At a robot's wrist, the reducer's shaft has to turn a gripper that hangs from a separate bearing. This hub joins the three. Datum: the underside of the bearing's inner ring, on the wrist's axis.

- Inner ring: bore Ø55, 15 mm high, eight M5 threads on Ø65, reached from below.
- Shaft from above: Ø22, key 6 mm wide, down to 15 mm below the datum. A Ø30 shoulder begins 21 mm above it. The key stands 2.4 mm out of the shaft and is 32 mm long with round ends, from 13 mm below the datum to 19 mm above.
- Tool flange below: face Ø80, centring bore Ø36, six M6 screws from below on Ø50, at 45° steps with the two in line with the key left out.
- Torque: 57 N m rated, 170 N m peak, reversing.
- Tilt from gripper and load: 300 N m.
- No rattle between shaft and hub.
- 120 a year.

Tilt should go into the bearing and only torque into the shaft. So the hub is a Ø80 plate, 16 mm thick, screwed flat against the inner ring, with a Ø54.98 spigot that centres in it. The spigot rises 19 mm, 2 mm short of the shaft's shoulder, and gives the key its length. I turn it from C45, spigot and bore in one chucking so that they run true.

The key is the tight spot. At 170 N m it pushes with 15.5 kN, about 250 N/mm² on the keyway's flank, against 83 at the rated torque. C45 bears that. S235 would not.

An M6 set screw from the rim presses on the key's back. It holds the shaft only by friction: with 5 kN and a friction of 0.15 that is about 18 N m, against 57 rated. So in a plain 6 mm keyway, a key up to 0.03 mm narrower still knocks from flank to flank when the torque reverses. I therefore make the keyway to 6 P9, 5.958 to 5.988 mm wide. The narrowest key, 5.970 mm, would still have 0.018 mm of play in the widest keyway, so each hub gets a key picked just wide enough that it has to be pressed into both hub and shaft: loose in either, it would still knock. The keyway is broached after plating, because a key that is tight only on soft zinc works loose.

Eight M5 heads are sunk into the underside, so the tool flange lies flat over them. It centres on a Ø35.96 pilot, 4 mm high. Its six M6 threads leave the set screw's line free. Zinc plating keeps rust off, except in the keyway, which is bare and gets oil when the key goes in.

The model, in FreeCAD:

```python
"""Wrist hub."""

import math
import FreeCAD as App
import Part
from FreeCAD import Vector

PITCH = {3: 0.5, 4: 0.7, 5: 0.8, 6: 1, 8: 1.25, 10: 1.5, 12: 1.75, 16: 2}  # ISO 261 coarse
CLEARANCE = {3: 3.4, 4: 4.5, 5: 5.5, 6: 6.6, 8: 9, 10: 11, 12: 13.5}  # ISO 273 medium
COUNTERBORE = {5: (10, 6), 6: (11, 7), 8: (15, 9), 10: (18, 11), 12: (20, 13)}  # diameter and depth, for ISO 4762
LEAD_IN = 0.8  # chamfer of bores, spigots and shaft ends
PILOT_PLAY = 0.04  # off the diameter of a spigot in its H7 bore
UP = Vector(0, 0, 1)


def polar(radius, angle):
    return radius * math.cos(math.radians(angle)), radius * math.sin(math.radians(angle))


def circle_of(pcd, count, z, start=0):
    return [Vector(*polar(pcd / 2, start + 360 * k / count), z) for k in range(count)]


KEYWAY_PLAY = 0.3  # over a key's back
ROLLER_BORE = 55
ROLLER_INNER_PCD = 65
PLANET_SHAFT = 22
PLANET_KEY = 6
PLANET_KEYWAY = 5.973  # the middle of 6 P9, broached after plating; the key is picked to be pressed in
WRIST_HUB_D, WRIST_HUB_T, WRIST_HUB_SPIGOT_H, WRIST_HUB_PILOT, WRIST_HUB_PILOT_H, WRIST_HUB_PCD = 80, 16, 19, 36, 4, 50
WRIST_HUB_HOLES = circle_of(ROLLER_INNER_PCD, 8, 0, 22.5)
WRIST_HUB_FLANGE_HOLES = [p for p in circle_of(WRIST_HUB_PCD, 8, 0) if abs(p.y) > 1]  # none in line with the set screw
WRIST_HUB_SET_HOLE = Vector(WRIST_HUB_D / 2, 0, WRIST_HUB_T / 2)


def chamfered(profile):
    """The corners of a turned profile in the XZ plane, from (diameter, z), or (diameter, z, chamfer)."""
    points, corners = [Vector(c[0] / 2, 0, c[1]) for c in profile], []
    for k, corner in enumerate(profile):
        ways = [points[k - 1] - points[k], points[(k + 1) % len(points)] - points[k]]
        corners += [points[k] + way.normalize() * corner[2] for way in ways] if len(corner) > 2 else [points[k]]
    return corners


def half_section(profile):
    corners = chamfered(profile)
    return Part.Face(Part.makePolygon(corners + [corners[0]]))


WRIST_HUB_PROFILE = [
    (PLANET_SHAFT, -WRIST_HUB_PILOT_H, 0.5), (WRIST_HUB_PILOT - PILOT_PLAY, -WRIST_HUB_PILOT_H, LEAD_IN), (WRIST_HUB_PILOT - PILOT_PLAY, 0), (WRIST_HUB_D, 0, 0.5), (WRIST_HUB_D, WRIST_HUB_T, 0.5),
    (ROLLER_BORE - 0.02, WRIST_HUB_T), (ROLLER_BORE - 0.02, WRIST_HUB_T + WRIST_HUB_SPIGOT_H, LEAD_IN), (PLANET_SHAFT, WRIST_HUB_T + WRIST_HUB_SPIGOT_H, LEAD_IN),
]


def make_wrist_hub():
    """z = 0 is the face that meets the tool flange; the datum, the underside of the bearing's inner ring, lies at z = 16. The key is on +x."""
    hub = half_section(WRIST_HUB_PROFILE).revolve(Vector(0, 0, 0), UP, 360)
    hub = hub.cut(Part.makeBox(
        PLANET_SHAFT / 2 + 0.4 * PLANET_KEY + KEYWAY_PLAY, PLANET_KEYWAY, WRIST_HUB_PILOT_H + WRIST_HUB_T + WRIST_HUB_SPIGOT_H,
        Vector(0, -PLANET_KEYWAY / 2, -WRIST_HUB_PILOT_H),
    ))

    # counterbored holes for M5
    bore, bore_depth = COUNTERBORE[5]
    for p in WRIST_HUB_HOLES:
        hub = hub.cut(Part.makeCylinder(bore / 2, bore_depth, p, UP))
        hub = hub.cut(Part.makeCylinder(CLEARANCE[5] / 2, WRIST_HUB_T, p, UP))

    # blind M6 threads, plain at the major diameter, with the tap drill going deeper
    depth = 11
    for p in WRIST_HUB_FLANGE_HOLES:
        hub = hub.cut(Part.makeCylinder((6 - PITCH[6]) / 2, depth + 3 * PITCH[6], p, UP))
        hub = hub.cut(Part.makeCylinder(6 / 2, depth, p, UP))

    # M6 set screw onto the key
    hub = hub.cut(Part.makeCylinder(6 / 2, (WRIST_HUB_D - PLANET_SHAFT) / 2 - 2, WRIST_HUB_SET_HOLE, Vector(-1, 0, 0)))
    return hub.removeSplitter()


result = make_wrist_hub()
Part.show(result)
```
